Inside an oil-filled transformer, steel channels press the laminated yokes together from both sides, and something must keep each channel from touching the laminations, which are earthed at one point only. The yoke is 682 mm long; measured from the middle of its side, the outermost packet that takes the pressure is 602 mm long and 50 mm high, and the channel's flat back is 100 mm high and longer than the yoke. Two M12 studs, 362 mm to each side of that middle, clamp with up to 20 kN together, the oil reaches 97 °C, the voltage is only the 8 V of one turn, and 2,000 pieces go in each year.

With 8 V across it, the liner needs wholeness more than thickness. A single bridge between channel and laminations would close a loop and let current circulate.

Pressboard is the usual choice in hot oil: it soaks the oil up and stays firm. Over the whole 602 x 50 mm, the clamping load comes to a mean of 20,000 / 30,100 = 0.7 MPa. But the studs pull beyond the packet's ends and the channel bows between them, so the ends bear most of it. If only the last 50 mm at each end did, the board would bear 20,000 / (2 x 50 x 50) = 4 MPa, which it still takes without crushing. I make it 3 mm thick, stiff enough to handle at this length.

The sheet is 682 x 100 mm, the yoke's length and the channel's height. It thus stands 25 mm past the loaded packet above and below, and 40 mm at each end, so burrs or dirt can't easily bridge the edge. There are no holes, since the studs pass beyond the yoke's ends. A plain rectangle like this is cut from sheet with a steel-rule die.

The part in build123d (millimetres):

```python
"""Clamp liner."""

from build123d import *

PACKETS = ((130, 49), (120, 65), (105, 78), (90, 86), (70, 94), (50, 99))
LIMB_PITCH = 276
CLAMP_H = 100
CLAMP_BOARD_T = 3
YOKE_H = PACKETS[0][0]
length = 2 * LIMB_PITCH + YOKE_H
width = CLAMP_H
thickness = CLAMP_BOARD_T
holes = ()

with BuildPart() as part:
    with BuildSketch():
        Rectangle(length, width)
        for x, y, d in holes:
            with Locations((x, y)):
                Circle(d / 2, mode=Mode.SUBTRACT)
    extrude(amount=thickness)

result = part.part
```
